Bonnet, roof and boot of a red toy coupe, in one skin. It is joined flat to a second car's deck. Datum: the joint face, X rearward from mid-wheelbase.

Hinges, all on 1.5 mm steel pins in the joint face:
- sides, at Y ±14.6: their knuckles fill X −17.9 to −6.7 and 17.5 to 28.9 and swing within 2.3 mm of the axis
- nose at X −32 and tail at X 36.3: tongues 9.6 mm wide, pins 15.5 to 16.5 mm long

The other deck has 1.8 mm sockets, 1.4 mm deep, at X −24.2 and 29, Y ±7.4. Its three spring fingers lie at the joint face, 2.5 to 3.6 mm from the axes, and bend about 0.5 mm further in: beside the rear side knuckles, X 20.7 to 30.1, and before the tail's tongue, Y −4.2 to 5.2. Their pads stand 0.2 mm proud of that face.

When hidden, it has 9.4 mm of height over the chassis ribs. A hand presses with 20 N. Moulds cannot have slides. 200,000 a year.

Four panels hinge here, so the hinges shape this skin more than the styling does. It is injection-moulded ABS, hollow with a 1.5 mm wall to save weight and avoid sink marks; at the windscreen and side windows about 1 mm is left. As drawn, the tail end misses this: on each side of its notch a block 4.3 mm wide and 3 to 4 mm high is solid, over twice the wall, and is likely to sink on the boot's lip. Before the mould is made, both blocks must be cored out from the joint face, Y 6.2 to 8.1 on either side and X 32.2 to 36.6, up to 1.5 mm under the skin; the 1.2 mm walls left beside the notch still seat the pin. The roof rises about 9.2 mm, inside the height allowed.

Between each side's knuckles runs one long barrel, X −6.5 to 17.3, with 0.2 mm free at each end. Its 1.7 mm bore would normally need a slide. Instead, mould cores from above and below meet by turns along it and leave small windows. The deck is scalloped to 2.5 mm from the axis where the side's knuckles swing.

Nose and tail tongues get 10.0 mm notches. Their pins lie in half-round seats 16.9 mm long, which take the longest pin with 0.4 mm to spare.

Four 1.6 × 1.2 mm pegs locate the other deck. The joint face is cut back 0.4 mm over the spring fingers, so neither solvent nor contact can stop them.

The model, in CadQuery:

```python
"""Red deck."""

import math
import cadquery as cq

NOSE_X = -32
TAIL_X = 36.3
SIDE_Y = 14.6
BORE = 1.7
END_PLAY, LEAD_IN = 0.2, 0.3
CROSS_PIN_L, CROSS_PIN_OVER = 16, 0.5  # ISO 2338 lets the pin be so much longer
PEG_D = 1.6
PEG_L = 1.2
WALL, DRAFT, SHUT_OFF = 1.5, 2, 4
EDGE_R, SEAM_W, SEAM_DEPTH = 0.3, 0.35, 0.2
RELIEF = 0.4
TALL = 12  # blanks and cutters clear every skin
HALF = 12.4
RED_DECK = (
    (-32.6, 2.0, 12.2, 1.0, 10.9, 1.3, -0.2, 7.0, 1.3, 1.5),
    (-31.5, 1.9, 12.3, 1.3, 10.9, 1.8, -0.5, 7.0, 1.9, 2.1),
    (-28.5, 1.8, HALF, 1.5, 10.9, 2.3, -0.8, 7.0, 2.3, 2.6),
    (-23.0, 2.0, HALF, 1.7, 10.9, 2.5, -0.8, 7.0, 2.6, 3.0),
    (-17.0, 2.2, HALF, 1.8, 10.9, 2.7, -0.8, 7.0, 2.7, 3.1),
    (-14.0, 2.8, HALF, 1.8, 11.1, 2.6, -0.3, 8.0, 2.6, 3.0),
    (-12.8, 3.0, HALF, 1.8, 11.4, 2.5, 0.1, 9.8, 2.5, 2.7),
    (-10.5, 3.0, HALF, 1.8, 11.6, 2.4, 0.7, 10.4, 4.6, 5.0),
    (-6.0, 2.0, HALF, 1.8, 11.6, 2.3, 0.8, 9.2, 7.3, 7.8),
    (-1.5, 1.2, HALF, 1.8, 11.6, 2.3, 0.8, 8.3, 8.6, 9.2),
    (4.0, 0.0, HALF, 1.8, 11.6, 2.3, 0.8, 7.9, 8.7, 9.3),
    (10.0, -0.2, HALF, 1.8, 11.6, 2.4, 0.8, 7.7, 8.3, 8.9),
    (15.0, -0.6, HALF, 1.9, 11.4, 2.6, 0.6, 7.9, 7.0, 7.7),
    (21.5, -1.2, HALF, 2.0, 11.2, 2.6, 0.3, 8.6, 5.2, 5.9),
    (27.5, -1.6, HALF, 1.7, 11.0, 2.2, 0.2, 9.2, 3.6, 4.3),
    (31.0, -1.8, 12.5, 1.5, 11.0, 1.9, 0.1, 9.2, 2.7, 3.5),
    (31.9, -1.8, 12.6, 1.4, 11.0, 1.8, 0.1, 9.2, 2.4, 3.2),
    (32.0, -1.8, 12.6, 2.3, 11.0, 2.6, 0.1, 9.2, 2.9, 3.6),
    (32.6, -1.8, 12.6, 2.4, 11.0, 2.8, 0.1, 9.2, 3.1, 3.7),
    (36.2, -1.9, 12.7, 3.3, 11.0, 3.5, 0.1, 9.2, 3.7, 4.1),
    (37.0, -1.9, 12.7, 3.3, 11.0, 3.5, 0.1, 9.2, 3.7, 4.1),
)
TONGUE, NOTCH_DEPTH, NOTCH_LEAN = 9.6, 2.45, 5  # the tongues of nose and tail; their notches reach so far past the pin
DECK_ROOM = ((-27.1, 6.5), (-30, 6.5), (-30, 10.6), (35.4, 10.8), (35.4, 9.3), (32.2, 9.3))
DECK_PEGS = ((-24.2, 7.4), (-24.2, -7.4), (29, 7.4), (29, -7.4))
WINDSCREEN = ((-15.5, 0), (-13.4, 10.5), (-7.5, 8.6), (-2.2, 7.5), (-2.3, 0))
REAR_WINDOW = ((11.8, 0), (12.2, 5.9), (19.7, 7.2), (27.4, 8.1), (27.9, 0))
SIDE_WINDOW = ((-9.7, 11.8), (-7.3, 10.4), (-4.1, 9.6), (1, 8.95), (7.6, 8.65), (11.9, 9), (16.4, 10))  # its upper edge
WINDOW_SILL = ((-11, 2.75), (-2, 2.85), (7.2, 3.1), (11.4, 3.6), (14, 4.3), (17, 5.9))  # seen from the side
WINDOW_FRAME = ((-11, 11.2), (-8, 10), (-4.6, 9.1), (0.8, 8.4), (7.6, 8.1), (12.9, 8.5), (17.3, 9.3))
DOOR_PILLAR = ((7.6, 8.9), (7.6, 10.45))
COWL = ((-15.3, -10), (-17.3, 0), (-15.3, 10))
GLASS_DEPTH = 0.15
SIDE_GLASS_DEPTH = 0.9
KNUCKLE_R = 1.9
SCALLOP, SCALLOP_DRAFT = 2.5, 3  # room in the deck, from the hinge axis
FRONT_KNUCKLE, REAR_KNUCKLE = (-17.9, -6.7), (17.5, 28.9)
DECK_KNUCKLE = (FRONT_KNUCKLE[1] + END_PLAY, REAR_KNUCKLE[0] - END_PLAY)
DECK_CORES = (DECK_KNUCKLE[0] - 0.4, -2.4, 2.4, 8.3, 13.3, DECK_KNUCKLE[1] + 0.4)
DETENTS = {"side": (21.6, -SIDE_Y, 0), "tail": (TAIL_X, -3.3, 90)}  # x, y, turn of the pad's place on the hinge axis
SPRING_L, SPRING_TIP, SPRING_BACK = 8.5, 0.9, 3.55  # the finger's root and tip from the pad; its back from the axis
SPRING_SLIT = 1.1
SPRING_GAP = 0.9


def spline(poles):
    """The uniform cubic B-spline with these control points, drawn through its knots."""
    inner = poles[2:-2]
    knots = [
        poles[0],
        poles[1] * (1 / 4) + poles[2] * (7 / 12) + poles[3] * (1 / 6),
        *((a + b * 4 + c) * (1 / 6) for a, b, c in zip(inner, inner[1:], inner[2:])),
        poles[-4] * (1 / 6) + poles[-3] * (7 / 12) + poles[-2] * (1 / 4),
        poles[-1],
    ]
    tangents = [(poles[1] - poles[0]) * 3, (poles[-1] - poles[-2]) * 3]
    return cq.Edge.makeSpline(knots, tangents=tangents, parameters=[float(k) for k in range(len(knots))], scale=False)


def skirted(line, way):
    """A line of control points with both ends turned down through the joint face, with draft."""
    def turned_down(p, out):
        foot = cq.Vector(p.x, p.y, min(p.z, 0))
        return [p - out * (max(p.z, 0) * math.tan(math.radians(3))), foot - cq.Vector(0, 0, 0.6), foot - cq.Vector(0, 0, 2.6) + out * 0.2]
    return turned_down(line[0], way * -1)[::-1] + line[1:-1] + turned_down(line[-1], way)


def skin(net, wall=0, narrow=1):
    """A smooth loft over the joint face, steered by a net of points. With wall and narrow: the ceiling of the room inside it."""
    rows = [skirted([cq.Vector(x, y * narrow, z - wall) for x, y, z in row], cq.Vector(0, 1, 0)) for row in net]
    rails = [skirted(list(rail), cq.Vector(1, 0, 0)) for rail in zip(*rows)]
    for _ in range(2):
        rails = [[r[0], *(p for a, b, c in zip(r, r[1:], r[2:]) for p in ((a + b) * 0.5, (a + b * 6 + c) * 0.125)), (r[-2] + r[-1]) * 0.5, r[-1]] for r in rails]
    wires = [cq.Wire.assembleEdges([spline(list(row))]) for row in zip(*rails)]
    return cq.Solid.makeLoft(wires).Faces()[0]


def parted(blanks, surface, lift=0):
    """What of some tall blanks lies under a surface, and what lies over it."""
    parts = cq.Compound.makeCompound(blanks).split(surface.moved(cq.Location((0, 0, lift)))).Solids()
    tall = [max(v.Z for v in s.Vertices()) > TALL - 0.1 for s in parts]
    return [s for s, t in zip(parts, tall) if not t], [s for s, t in zip(parts, tall) if t]


def rounded(solid, radius):
    """Rounds the edges where cuts break into the sculpted face."""
    face = max((f for f in solid.Faces() if f.geomType() == "BSPLINE"), key=lambda f: f.Area())
    return solid.fillet(radius, [edge for edge in face.Edges() if edge.positionAt(0.5).z > 0.01])


def sculpted(surface, cuts):
    """The body between the joint face and a surface, less its cut-outs."""
    blank = cq.Solid.makeBox(120, 80, TALL, cq.Vector(-60, -40, 0)).cut(*cuts)
    return rounded(parted([blank], surface)[0][0], EDGE_R)


def across(half):
    return [(x, -y, z) for x, y, z in half[:-1]] + half[::-1]


def deck_net(rows):
    net = []
    for x, bow, half, edge, crest, crest_z, step, eave, eave_z, crown in rows:
        foot, foot_z = crest - 0.4, crest_z + step
        section = [(half, edge), ((half + crest) / 2, (edge + crest_z) / 2 + 0.2), (crest, crest_z), (foot, foot_z),
                   ((foot + eave) / 2, foot_z + 0.55 * (eave_z - foot_z)), (eave, eave_z), (eave - 1.3, (eave_z + crown) / 2), (0.4 * eave, crown), (0, crown)]
        net.append(across([(x - bow * (1 - (y / half) ** 2.4), y, z) for y, z in section]))
    return net


def polygon(points, radius=0):
    face = cq.Face.makeFromWires(cq.Wire.makePolygon([cq.Vector(x, y, 0) for x, y in points], close=True))
    return face.fillet2D(radius, face.Vertices()) if radius else face


def oblong(x0, x1, y0, y1):
    return polygon([(x0, y0), (x1, y0), (x1, y1), (x0, y1)])


def arcs(points, radius):
    """A closed outline of arcs: corner, point on the arc, corner, and so on."""
    ring = [cq.Vector(x, y, 0) for x, y in [*points, points[0]]]
    edges = [cq.Edge.makeThreePointArc(*ring[k:k + 3]) for k in range(0, len(points), 2)]
    face = cq.Face.makeFromWires(cq.Wire.assembleEdges(edges))
    return face.fillet2D(radius, face.Vertices())


def flipped(points):
    return [(x, -y) for x, y in reversed(points)]


def pane(half, grow=0):
    """A window across the centre line, from its half outline."""
    front, rear = min(x for x, _ in half), max(x for x, _ in half)
    half = [(x + grow * (2 * x - front - rear) / (rear - front), y + grow * (y > 0)) for x, y in half]
    return arcs([*half[1:], *flipped(half[1:-1]), half[0]], 0.7 + grow)


def bounded(plane, curve, level):
    """The area between a curve and the line y = level."""
    return plane.spline(list(curve)).lineTo(curve[-1][0], level).lineTo(curve[0][0], level).close()


def pair(solid):
    return [solid, solid.mirror("XZ")]


def seam(points):
    """A narrow strip with round ends along a curve through the points."""
    line, steps = cq.Edge.makeSpline([cq.Vector(x, y, 0) for x, y in points]), 3 * len(points)
    left, right = ([line.positionAt(k / steps) + line.tangentAt(k / steps).cross(cq.Vector(0, 0, way * SEAM_W / 2)) for k in range(steps + 1)] for way in (1, -1))
    start, end = [cq.Edge.makeThreePointArc(left[k], line.positionAt(t) + line.tangentAt(t) * (way * SEAM_W / 2), right[k]) for k, t, way in ((0, 0, -1), (-1, 1, 1))]
    return cq.Face.makeFromWires(cq.Wire.assembleEdges([cq.Edge.makeSpline(left), end, cq.Edge.makeSpline(right), start]))


def prism(face, high=TALL, angle=0):
    """An outline drawn out along Z; with an angle it starts at the joint face and narrows upwards."""
    if angle:
        return cq.Solid.extrudeLinear(face, cq.Vector(0, 0, high), angle)
    start, end = (-1, high) if face.normalAt().z > 0 else (high, -1)
    return cq.Solid.extrudeLinear(face.moved(cq.Location((0, 0, start))), cq.Vector(0, 0, end - start))


def sunk(surface, blanks, depth):
    """What recesses of even depth take from a sculpted body."""
    return parted(blanks, surface, -depth)[1]


def room(ceiling, half_plan, posts):
    """The hollow of a shell, open to the joint face, with posts left standing in it."""
    walls = prism(polygon([*half_plan, *flipped(half_plan)], 0.4), angle=1)
    return parted(walls.cut(*posts).Solids(), ceiling)[0]


def post(x, y, diameter):
    return cq.Solid.makeCylinder(diameter / 2, 14, cq.Vector(x, y, -1))


def bore_cores(stations, bore, first):
    """Mould cores that come from above (way 1) and below (-1) by turns; their round tips leave a bore along X."""
    cores, reach, r = [], 3, bore / 2
    side = r + reach * math.tan(math.radians(1))
    lean = reach * math.tan(math.radians(SHUT_OFF))
    for k, (start, end) in enumerate(zip(stations, stations[1:])):
        way = first * (-1) ** k
        ends = (
            cq.Workplane("XZ")
            .polyline([(start + lean, -way * reach), (end - lean, -way * reach), (end + lean, way * reach), (start - lean, way * reach)])
            .close()
            .extrude(2 * reach, both=True)
        )
        core = (
            cq.Workplane("YZ", origin=(start - 1, 0, 0))
            .moveTo(-r, 0)
            .threePointArc((0, -way * r), (r, 0))
            .lineTo(side, way * reach)
            .lineTo(-side, way * reach)
            .close()
            .extrude(end - start + 2)
            .intersect(ends)
        )
        cores.append(core.val())
    return cores


def pegs(places, length=PEG_L):
    """Pegs that reach below the joint face, with a lead-in."""
    return (
        cq.Workplane("XY", origin=(0, 0, -length))
        .pushPoints(places)
        .circle(PEG_D / 2)
        .extrude(length)
        .faces("<Z")
        .edges()
        .chamfer(LEAD_IN)
        .val()
    )


def seat(x, diameter, length):
    """Room for a pin across the joint face."""
    plane = cq.Plane(origin=(x, -length / 2, 0), xDir=(0, 0, -1), normal=(0, 1, 0))
    return cq.Workplane(plane).circle(diameter / 2).extrude(length).val()


def deck_seats():
    return [seat(x, BORE, CROSS_PIN_L + CROSS_PIN_OVER + 2 * END_PLAY) for x in (NOSE_X, TAIL_X)]


def at_detents(shape):
    """A shape at each detent: X runs from the pad to the finger's root, Y from the hinge axis into the deck."""
    side, tail = (shape.moved(cq.Location((x, y, 0), (0, 0, 1), turn)) for x, y, turn in DETENTS.values())
    return [*pair(side), tail]


def spring_reliefs():
    """The red shell stands clear of each finger."""
    return at_detents(prism(oblong(-SPRING_TIP - SPRING_GAP, SPRING_L + LEAD_IN, KNUCKLE_R, SPRING_BACK + SPRING_SLIT), RELIEF, SHUT_OFF))


def notch(x, way):
    """Room for a tongue, with draft on its sides and a leaning end."""
    edge, draft, lean = TONGUE / 2 + END_PLAY, math.tan(math.radians(DRAFT)), math.tan(math.radians(NOTCH_LEAN))
    low, high = edge - draft, edge + 6 * draft
    end = x + way * NOTCH_DEPTH
    profile = (
        cq.Workplane("XZ")
        .polyline([(x - way * 7, -2), (end - way * 2 * lean, -2), (end + way * 7 * lean, 7), (x - way * 7, 7)])
        .close()
        .extrude(10, both=True)
    )
    return (
        cq.Workplane("YZ", origin=(x - 6, 0, 0))
        .polyline([(-low, -1), (low, -1), (high, 6), (-high, 6)])
        .close()
        .extrude(12)
        .intersect(profile)
        .val()
    )


def deck_blank(outside, rows, post_d):
    """The hollow shell with the notches and pin seats for nose and tail, and the scallops that the sides' knuckles swing in."""
    notches = [notch(NOSE_X, 1), notch(TAIL_X, -1)]
    bays = [polygon([(start - END_PLAY, SIDE_Y - SCALLOP), (end + END_PLAY, SIDE_Y - SCALLOP), (end + 1, SIDE_Y - 1), (start - 1, SIDE_Y - 1)], 0.7)
            for start, end in (FRONT_KNUCKLE, REAR_KNUCKLE)]
    scallops = [solid for bay in bays for solid in pair(prism(bay, 4, -SCALLOP_DRAFT))]
    hollow = room(skin(deck_net(rows), WALL, 0.91), DECK_ROOM, [post(x, y, post_d) for x, y in DECK_PEGS])
    return sculpted(outside, notches + scallops).cut(*hollow).cut(*deck_seats())


def glazing(outside, panes, side_window, sill):
    """Sunk panes, each with its seal line round it, and the side windows, which lie behind their sills."""
    seals = [cq.Face.makeFromWires(pane(half, SEAM_W / 2).outerWire(), [pane(half, -SEAM_W / 2).outerWire()]) for half in panes]
    under_sill = bounded(cq.Workplane("XZ"), sill, -2).extrude(SIDE_Y, both=True)
    side = bounded(cq.Workplane("XY", origin=(0, 0, -1)), side_window, HALF).extrude(TALL + 1).cut(under_sill).val()
    return [
        sunk(outside, [prism(face) for face in seals], GLASS_DEPTH + SEAM_DEPTH),
        sunk(outside, [prism(pane(half)) for half in panes], GLASS_DEPTH),
        sunk(outside, pair(side), SIDE_GLASS_DEPTH),
    ]


def deck_knuckle():
    """The long barrel between the knuckles of a side, on its web."""
    slant = KNUCKLE_R * math.sqrt(0.5)
    return (
        cq.Workplane("YZ", origin=(DECK_KNUCKLE[0], 0, 0))
        .moveTo(SIDE_Y, KNUCKLE_R)
        .lineTo(HALF + 0.1, KNUCKLE_R)
        .lineTo(HALF - 0.9, KNUCKLE_R + 0.3)
        .lineTo(HALF - 0.9, 0)
        .lineTo(SIDE_Y - KNUCKLE_R, 0)
        .threePointArc((SIDE_Y + slant, -slant), (SIDE_Y, KNUCKLE_R))
        .close()
        .extrude(DECK_KNUCKLE[1] - DECK_KNUCKLE[0])
        .edges("not |X")
        .filter(lambda edge: edge.Center().y > HALF + 0.5)
        .fillet(EDGE_R)
        .val()
    )


def deck_cores():
    return [core.moved(cq.Location((0, y, 0))) for core in bore_cores(DECK_CORES, BORE, 1) for y in (-SIDE_Y, SIDE_Y)]


outside = skin(deck_net(RED_DECK))
deck = deck_blank(outside, RED_DECK, PEG_D)
for cutters in glazing(outside, [WINDSCREEN, REAR_WINDOW], SIDE_WINDOW, WINDOW_SILL):
    deck = deck.cut(*cutters)
deck = deck.cut(*sunk(outside, [prism(seam(COWL)), *pair(prism(seam(WINDOW_FRAME)))], SEAM_DEPTH))
deck = deck.cut(*sunk(outside, pair(prism(seam(DOOR_PILLAR))), SIDE_GLASS_DEPTH + SEAM_DEPTH))
deck = deck.fuse(*pair(deck_knuckle()))
deck = deck.cut(*deck_cores())
deck = deck.cut(*spring_reliefs())

result = cq.Workplane(obj=deck).union(cq.Workplane(obj=pegs(DECK_PEGS)))
```
